This U-shaped member of a three-axis test turntable turns about a vertical spindle and carries a gimbal on a horizontal axis. Measured from where the axes cross, the spindle's flange lies 460 mm below: 190 mm across, with a 112 mm spigot and eight M10 threads on a 140 mm circle. At each side a bearing housing has a 135 mm locating nose from 252 to 303 mm out, a 170 mm body, and a 192 mm flange that seats at 377 mm with eight M5 screws on a 181 mm circle. The two noses must be in line. The gimbal sweeps a radius of 307 mm and reaches 248 mm to each side. It weighs 650 N loaded; the spindle drives with up to 150 N m and 550 deg/s², so inertia matters. Cables must run inside from spindle to housings. A 6 mm dowel on the 140 mm circle clocks the spindle. The part also carries a cap over each housing, a cover on the beam, an earth screw, a signal lamp above the left (-X) housing, an autocollimator's mirror outside the left arm, and two hand bolts that lock the axes at rest: one on the front (-Y) of the beam, one in front of the right housing. Thirty are needed a year, for indoor use.

The part must be stiff, light and hollow. Milled from solid it would start at about 265 kg and have no closed duct, so it is an aluminium sand casting round one core, which forms beam, arms and pods together. General walls are 12 mm. The pods' end walls are 20 mm, because they carry the housings.

The arms' inner faces stand 252 to 254 mm out, because of their draft, clear of the gimbal's 248. The beam's top lies about 328 mm down, some 20 mm outside the sweep.

Only the inner wall of each pod locates a housing, in a 135 mm seat. The outer wall is bored to 171 mm and clears the body, so the two can't fight. Both seats are bored in line, and the pod ends and pad are milled in that holding; the seats are then honed to size.

The spindle's screws go down through a 160 mm opening in the beam, which passes their heads (140 + 16 = 156 mm). At 150 N m each needs 270 N of friction.

CAD program (FreeCAD, mm):

```python
"""Yoke."""

import FreeCAD as App
import Part
from FreeCAD import Vector
from math import atan2, copysign, cos, degrees, radians, sin, sqrt, tan

DRAFT = 1
LEAD_IN = 0.6
STOCK, DRILL_POINT = 3, 140         # on cast faces that are machined; the drills' point
YOKE_IN, YOKE_OUT, ARM_Y, BEAM_Y, BEAM_X = 254, 364, 90, 110, 129
BEAM_TOP, BEAM_UNDER, KNEE_IN, KNEE_OUT, KNEE_IN_R, KNEE_OUT_R = -330, -456, -289, -368, 35, 55
YOKE_PAD_D, YOKE_SEAT = 230, -460
POD_END, POD_Y, POD_TOP, POD_UNDER, POD_CUT, POD_CAP_END = 377, 104, 110, -108, 47, 450
YOKE_WALL, POD_WALL, YOKE_FLOOR, YOKE_ROOF, CORE_R = 12, 20, -436, -348, 5
CORE_BENDS = (110, 215)
BEAM_COVER_D, BEAM_COVER_PCD, BEAM_COVER_SEAT, BEAM_OPENING = 194, 174, -334, 160
POD_CABLE_HOLES, POD_CABLE_D = [(68, -84), (-68, -84)], 19
POD_CAP_SCREWS = [(72, 81), (-72, 81), (-92, -84), (92, -84)]
LAMP_X = -290
LAMP_PCD = 40
LAMP_WAY = 10
MIRROR_X = 365
MIRROR_Z = -161
MIRROR_FLAT_D = 38
MIRROR_SCREWS = [(0, -4.5), (0, 4.5)]
LOCK_SCREWS = [(x, y) for x in (11.5, 56) for y in (-16, 16)]
LOCK_WAY_AT = 45
LOCK_WAY_D = 25
OUTER_LOCK_Z = -453
MIDDLE_LOCK_X = 255
OUTER_FLANGE_PCD, OUTER_SPIGOT = 140, 112
MIDDLE_NOSE_D, MIDDLE_BODY = 135, 170
MIDDLE_MOUNT_PCD = MIDDLE_BODY + 11
DOWEL_D = 6
DOWEL_L = 16
DOWEL_TIGHT = 0.03
PITCH = {4: 0.7, 5: 0.8}
CLEAR = {10: 11}
COUNTERBORE = {10: 18}


def polar(r, angle):
    return (r * cos(radians(angle)), r * sin(radians(angle)))


def circle_of(pcd, count, first=0):
    return [polar(pcd / 2, first + k * 360 / count) for k in range(count)]


def both_halves(points):
    return points + [(-x, y) for x, y in reversed(points)]


def plane(origin, x_dir, z_dir):
    x_dir, z_dir = Vector(*x_dir), Vector(*z_dir)
    return App.Placement(Vector(*origin), App.Rotation(x_dir, z_dir.cross(x_dir), z_dir, "ZXY"))


def above(z):
    return plane((0, 0, z), (1, 0, 0), (0, 0, 1))


def below(z):
    return plane((0, 0, z), (1, 0, 0), (0, 0, -1))


def side(hand, r, z=0):
    """The upright face that looks toward hand, r from the middle; its y is up."""
    return plane((hand * r, 0, z), (0, hand, 0), (hand, 0, 0))


RIGHT = 1
LEFT = -1


def prism(points, direction):
    return Part.Face(Part.makePolygon(points + points[:1])).extrude(direction)


def turned(profile, face, x=0, y=0):
    """A solid of revolution about the normal of face, at x, y on it."""
    points = [Vector(r, 0, z) for r, z in profile + profile[:1]]
    solid = Part.Face(Part.makePolygon(points)).revolve(Vector(0, 0, 0), Vector(0, 0, 1), 360)
    return solid.transformed((face * App.Placement(Vector(x, y, 0), App.Rotation())).toMatrix())


def drilled(face, points, d, depth, wide=(), through=False):
    """Cutters for a group of like holes, drilled into a face; wide is the diameter and depth of a wider mouth."""
    r, deep = d / 2, depth + 0.2 * through
    wall = [(wide[0] / 2, 0), (wide[0] / 2, -wide[1]), (r, -wide[1])] if wide else [(r, 0)]
    tip = (0, -deep - r / tan(radians(DRILL_POINT / 2)))
    return [turned([(0, 0), *wall, (r, -deep), tip], face, x, y) for x, y in points]


def tapped(face, points, m, depth, drill=0):
    return drilled(face, points, round(m - PITCH[m], 1), drill or depth + 3 * PITCH[m], (m, depth), bool(drill))


def plain(face, points, d, depth):
    return drilled(face, points, d, depth, through=True)


def cleared(face, points, m, depth, sunk):
    return drilled(face, points, CLEAR[m], depth, (COUNTERBORE[m], sunk), True)


def reamed(face, points, d, depth):
    return drilled(face, points, round(d - 0.2, 1), depth + 1, (d, depth))


def bore(face, d, depth, lead=LEAD_IN):
    """A cutter for a round seat with a lead-in."""
    r = d / 2
    rim = [(r + lead, 0), (r, -lead)] if lead else [(r, 0)]
    return turned([(0, 0), *rim, (r, -depth), (0, -depth)], face)


def ring(points, radii, y, grow):
    """The outline at y, moved out by grow: start, middle and end of each corner, its centre and its turn."""
    corners = []
    for i, (x, z) in enumerate(points):
        here = Vector(x, y, z)
        before = here - Vector(points[i - 1][0], y, points[i - 1][1])
        following = points[(i + 1) % len(points)]
        after = Vector(following[0], y, following[1]) - here
        before.normalize()
        after.normalize()
        n1, n2 = Vector(before.z, 0, -before.x), Vector(after.z, 0, -after.x)
        miter = (n1 + n2) * (1 / (1 + n1.dot(n2)))
        turn = degrees(atan2(before.x * after.z - before.z * after.x, before.dot(after)))
        if radii[i]:
            r = copysign(radii[i], turn)
            centre = here - miter * r
            halfway = n1 + n2
            halfway.normalize()
            start, middle, end = [centre + n * (r + grow) for n in (n1, halfway, n2)]
        else:
            centre = here
            start = middle = end = here + miter * grow
        corners.append((start, middle, end, centre, turn))
    return corners


def drafted(points, radii, face_y, reach, grow=0):
    """A body that parts on the XZ plane: its outline, moved out by grow, holds at face_y and leans in from the parting."""
    rings = [ring(points, radii, y, grow + (face_y - abs(y)) * tan(radians(DRAFT))) for y in (-reach, 0, reach)]
    faces = []
    for near, far in zip(rings, rings[1:]):
        for i, r in enumerate(radii):
            start, _, _, centre, turn = near[i]
            far_start = far[i][0]
            last, far_last = near[i - 1][2], far[i - 1][2]
            faces.append(Part.Face(Part.makePolygon([last, start, far_start, far_last, last])))
            if r:
                faces.append(Part.makeLine(start, far_start).revolve(centre, Vector(0, -copysign(1, turn), 0), abs(turn)))
    for corners in (rings[0], rings[-1]):
        edges = []
        for i, r in enumerate(radii):
            start, middle, end = corners[i][:3]
            edges.append(Part.makeLine(corners[i - 1][2], start))
            if r:
                edges.append(Part.Arc(start, middle, end).toShape())
        faces.append(Part.Face(Part.Wire(edges)))
    shell = Part.makeShell(faces)
    shell.sewShape()
    return Part.makeSolid(shell)


def pod_section(inset=0):
    y, top, under, slant = POD_Y - inset, POD_TOP - inset, POD_UNDER + inset, inset * (2 - sqrt(2))
    low = max(POD_Y - ARM_Y - slant, 0)
    return both_halves([(y - low, under), (y, under + low), (y, top - POD_CUT + slant), (y - POD_CUT + slant, top)])


def yoke_plan(inset=0, bends=(BEAM_X, YOKE_IN)):
    half = [(bends[0], inset - BEAM_Y), (bends[1], inset - ARM_Y), (POD_CAP_END, inset - ARM_Y)]
    return both_halves(half + [(x, -y) for x, y in reversed(half)])


def yoke_outline(top):
    """Up the right arm's outside to the corners in top, and down its inside; then the left arm."""
    right = [(BEAM_X, BEAM_UNDER), (YOKE_OUT, KNEE_OUT), *top, (YOKE_IN, KNEE_IN), (BEAM_X, BEAM_TOP)]
    radii = [0, KNEE_OUT_R, *[0] * len(top), KNEE_IN_R, 0]
    return both_halves(right), radii + radii[::-1]


def yoke_blank():
    """The outside as cast, with stock on the pods' ends and tops and under the pad."""
    section, haunch = pod_section(), POD_END + STOCK - YOKE_OUT
    raised = [(y - 5 * y / abs(y), z + 5) if z == POD_TOP else (y, z) for y, z in section]
    arms = prism([Vector(x, y, BEAM_UNDER - 10) for x, y in yoke_plan()], Vector(0, 0, POD_UNDER - BEAM_UNDER + 10))
    pods = prism([Vector(-POD_CAP_END, y, z) for y, z in raised], Vector(2 * POD_CAP_END, 0, 0))
    mask = arms.fuse(pods).removeSplitter()
    pad_under = YOKE_SEAT - STOCK
    pad = Part.makeCylinder(YOKE_PAD_D / 2, BEAM_UNDER + 1 - pad_under, Vector(0, 0, pad_under))
    foot = POD_UNDER + STOCK - haunch
    points, radii = yoke_outline([(YOKE_OUT, foot), (POD_END + STOCK, foot + haunch), (POD_END + STOCK, POD_TOP + STOCK - 1), (YOKE_IN, POD_TOP + STOCK - 1)])
    blank = drafted(points, radii, ARM_Y, BEAM_Y + 1).common(mask)
    return blank.fuse(pad).removeSplitter()


def faces_edges(shape):
    """The edges between a drafted body's sides and its front and back."""
    broad = [f for f in shape.Faces if isinstance(f.Surface, Part.Plane) and abs(f.Surface.Axis.y) > 0.9]
    edges = [e for f in broad for e in f.Edges]
    return [e for e in edges if sum(e.isSame(other) for other in edges) == 1]


def yoke_room():
    """One core: beam, arms and pods."""
    points, radii = yoke_outline([(YOKE_OUT, POD_UNDER + 36), (YOKE_IN, POD_UNDER + 36)])
    radii = [r or (YOKE_WALL + 10) * (z > POD_UNDER) for (x, z), r in zip(points, radii)]
    room = drafted(points, radii, ARM_Y, BEAM_Y, -YOKE_WALL)
    room = room.common(prism([Vector(x, y, BEAM_UNDER) for x, y in yoke_plan(YOKE_WALL, CORE_BENDS)], Vector(0, 0, -BEAM_UNDER)))
    room = room.makeFillet(CORE_R, faces_edges(room))
    height = YOKE_FLOOR - BEAM_UNDER - 4
    room = room.cut(Part.makeCone(BEAM_Y - 8, BEAM_Y - 24, height, Vector(0, 0, YOKE_FLOOR - height)))
    room = room.cut(Part.makeCone(BEAM_Y - 19, BEAM_Y - 4, BEAM_TOP - YOKE_ROOF - 3, Vector(0, 0, YOKE_ROOF)))
    pod = prism([Vector(YOKE_IN + POD_WALL, y, z) for y, z in pod_section(YOKE_WALL)], Vector(POD_END - YOKE_IN - 2 * POD_WALL, 0, 0))
    pod = pod.makeFillet(9, [e for e in pod.Edges if e.BoundBox.XLength > 1])
    pod = pod.makeFillet(CORE_R + 1, [e for e in pod.Edges if e.BoundBox.XLength < 1])
    other_pod = pod.rotated(Vector(0, 0, 0), Vector(0, 0, 1), 180)
    return room.multiFuse([pod, other_pod]).removeSplitter()


def lock_seat(face, wall):
    """The hand bolt's screws, and the way for the plunger and switch."""
    return [tapped(face, LOCK_SCREWS, 4, wall + 2), plain(face, [(LOCK_WAY_AT, 0)], LOCK_WAY_D, wall + 2)]


OUTER_LOCK = plane((0, -BEAM_Y, OUTER_LOCK_Z), (0, 0, 1), (0, -1, 0))
MIDDLE_LOCK = plane((MIDDLE_LOCK_X, -POD_Y, 0), (1, 0, 0), (0, -1, 0))
POD_FACES = [side(RIGHT, POD_END), side(LEFT, POD_END)]
LAMP_SCREWS = circle_of(LAMP_PCD, 4, 45)
LAMP_FACE = plane((LAMP_X, 0, POD_TOP), (1, 0, 0), (0, 0, 1))
MIRROR_FACE = side(LEFT, MIRROR_X, MIRROR_Z)
BEAM_COVER_POINTS = circle_of(BEAM_COVER_PCD, 4)


def mount_holes(face):
    """The screws of the housing and of the cap, and the cable ways."""
    return [tapped(face, circle_of(MIDDLE_MOUNT_PCD, 8, 22.5), 5, 14), tapped(face, POD_CAP_SCREWS, 5, 15),
            plain(face, POD_CABLE_HOLES, POD_CABLE_D, POD_WALL + CORE_R + 2)]


YOKE_HOLES = [
    # spindle screws and dowel
    cleared(above(YOKE_FLOOR), circle_of(OUTER_FLANGE_PCD, 8, 22.5), 10, YOKE_FLOOR - YOKE_SEAT, 1.5),
    reamed(below(YOKE_SEAT), [(OUTER_FLANGE_PCD / 2, 0)], DOWEL_D - DOWEL_TIGHT, DOWEL_L / 2),
    # beam cover
    tapped(above(BEAM_COVER_SEAT), BEAM_COVER_POINTS, 4, 8.5),
    # lamp and its cable
    tapped(LAMP_FACE, LAMP_SCREWS, 4, 8), plain(LAMP_FACE, [(0, 0)], LAMP_WAY, YOKE_WALL + 1),
    *lock_seat(OUTER_LOCK, YOKE_WALL), *lock_seat(MIDDLE_LOCK, YOKE_WALL),
    # mirror block
    tapped(MIRROR_FACE, MIRROR_SCREWS, 4, 9.5, YOKE_WALL + 1),
    *[h for face in POD_FACES for h in mount_holes(face)],
    # earth screw
    tapped(above(YOKE_FLOOR), [(-OUTER_FLANGE_PCD / 2, 0)], 4, 8)]

part = yoke_blank()
part = part.common(Part.makeBox(2 * POD_END, 2 * YOKE_PAD_D, POD_TOP - YOKE_SEAT, Vector(-POD_END, -YOKE_PAD_D, YOKE_SEAT)))
part = part.cut(yoke_room())
part = part.cut(bore(below(YOKE_SEAT), OUTER_SPIGOT, YOKE_FLOOR - YOKE_SEAT + 1))
part = part.cut(bore(above(BEAM_TOP + 4), BEAM_COVER_D + 1, BEAM_TOP + 4 - BEAM_COVER_SEAT, 0))
part = part.cut(bore(above(BEAM_COVER_SEAT), BEAM_OPENING, BEAM_COVER_SEAT - YOKE_ROOF + 1, 0))
for hand in (RIGHT, LEFT):
    part = part.cut(bore(side(hand, POD_END), MIDDLE_BODY + 1, POD_WALL + 1))
    part = part.cut(bore(side(hand, YOKE_IN + POD_WALL), MIDDLE_NOSE_D, POD_WALL + 3))
part = part.cut(bore(side(LEFT, MIRROR_X + 2, MIRROR_Z), MIRROR_FLAT_D, 2, 0))
for cutters in YOKE_HOLES:
    part = part.cut(cutters)

result = part.removeSplitter()
Part.show(result)
```
